Three of these arms, 120° apart, carry the sample pan of a moisture analyzer on its weighing post.
- Each is fixed to the flat top of a steel hub, 26 mm across, centred on the post. The pan's bottom should lie at most 2 mm above that face.
- The pan's bottom is 83 mm across. Its wall leans out to 87, and its rim, 90 across, begins 6.6 above the bottom. The arms must centre it within about 1 mm.
- A lifting handle passes upward round the arms: nothing may reach beyond 49 mm from the axis, or 20 mm to either side of an arm's middle line.
- Load: 1.2 N on the three together. In cleaning, a 10 N push may land on one tip.
- Light, since the arms are weighed too; up to 199 °C; washed.
- 9,000 a year.

Wire gives the least weight and the least metal to draw heat from the pan. Each arm is a hairpin of 1.6 mm hard-drawn stainless, with legs 7 mm apart. Both legs lie on the hub for about 7 mm, where they are welded, and so resist twisting.

The pan rests on the legs, 1.6 mm above the hub. At 42.2 mm from the axis the wire turns up and outward. The tips reach 6 mm above the pan's bottom, end under its rim, and leave about 0.6 mm beside the wall. Outside they stay within 47 mm, clear of the handle.

The centring decides where the wire turns up. The pan's rounded lower edge has 0.44 mm to the bend of each leg. Toward the space between two arms the nearest legs stand 55° to either side, so the pan can slide 0.44 / cos 55°, or about 0.8 mm, before it meets their bends. A turn at 42.6 mm would leave 0.84 at each leg and let the pan slide about 1.5, not 1.

The push on one tip decides the wire. 10 N at 34 mm beyond the hub, shared by two legs, gives 170 N mm each, or 420 MPa, which hard-drawn wire bears. Welding softens the wire, so the welds must stay on the inner 3 mm of each leg, away from the hub's edge, where this stress peaks. In weighing, an arm bends only a few hundredths of a millimetre. All bends have one radius, 2.4 mm, so the CNC bender needs one tool.

The model, in build123d:

```python
"""Support arm, pointing along +Y from the post's axis. z = 0 is the middle of the legs' wire, 0.8 above the hub's top."""

from build123d import *

ARM_D, ARM_BEND, ARM_R = 1.6, 2.4, 42.2  # ARM_R: from the post's axis to the upward turn, which centres the pan within 0.8


def both_sides(half):
    return half + [(-x, y, z) for x, y, z in half[::-1]]


ARM = both_sides([(3.5, 6, 0), (3.5, ARM_R, 0), (3.5, ARM_R + 3.5, 6)])
points = ARM
d = ARM_D
radius = ARM_BEND

with BuildPart() as p:
    with BuildLine() as path:
        FilletPolyline(*points, radius=radius)
    with BuildSketch(Plane(points[0], z_dir=Vector(points[1]) - Vector(points[0]))):
        Circle(d / 2)
    sweep(path=path.wire())

result = p.part
```
